- A sprung arm carries each drive wheel of an indoor robot. This bush is its bearing, one pressed in from each side of the arm.
- Arm: aluminium, 28 mm wide, with a 16 mm through bore and a rounded end of 28 mm diameter.
- Pin: stainless steel, 11.96 mm, fixed against turning only by friction.
- The arm swings between two cheeks 31.4 mm apart and must not rub on them.
- Motion: up to 10° either way, slow, many times a day.
- Load: up to 1,200 N radially on one bush, when the wheel, 50 mm to the side of the arm, takes half the robot's weight.
- Indoor dust, no regular greasing.
- 400 a year.

Slow swinging under load on a stainless pin suits a plain bearing. I choose phosphor bronze, turned from bar; 400 a year is easy lathe work. Solid bronze holds no oil and would wear if it ran dry, so the bores and the gap between the two bushes must be packed with grease at assembly. That store takes the place of regular greasing.

The wheel's offset tries to twist the arm on its pin, so the two bushes should bear far apart. Each is 12 mm long under its flange, which leaves 4 mm between them in the 28 mm arm. With 12.5 mm of bore bearing, 1,200 N gives 1,200/(12 × 12.5) = 8 N/mm² on average, low for bronze even if the edge takes more.

The flange is 22 mm across and 1.5 mm thick. It keeps the aluminium arm off the cheeks and leaves 0.2 mm of play on each side. The body is 16.05 mm for a press fit in the 16 mm bore. The bush is bored to 12.05. The 6 mm of aluminium round it gives about as much as the bronze, so pressing closes the bore by only half of the 0.05 mm interference, to about 12.025. That leaves 0.065 mm of play on the 11.96 mm pin, an easy running fit that does for slow swinging. Chamfers of 0.5 mm lead it into the arm and the pin into it.

The part in CadQuery (millimetres):

```python
"""Pivot bush."""

import cadquery as cq

LEAD_IN = 0.5
PIN_D = 12
BUSH_D = 16
BUSH_L = 12
BUSH_FLANGE = 1.5


def make_pivot_bush():
    flange = (
        cq.Workplane("XY")
        .circle((BUSH_D + 6) / 2)
        .extrude(BUSH_FLANGE)
        .edges("%CIRCLE")
        .chamfer(LEAD_IN)
    )
    sleeve = (
        cq.Workplane("XY")
        .circle((BUSH_D + 0.05) / 2)
        .extrude(-BUSH_L)
        .faces("<Z")
        .edges()
        .chamfer(LEAD_IN)
    )
    return (
        flange.union(sleeve)
        .faces(">Z")
        .workplane()
        .hole(PIN_D + 0.05)  # pressing closes the bore by about 0.025, which leaves a running fit on the 11.96 pin
        .edges("%CIRCLE")
        .edges(cq.selectors.RadiusNthSelector(0))
        .chamfer(LEAD_IN)
    )


result = make_pivot_bush()
```
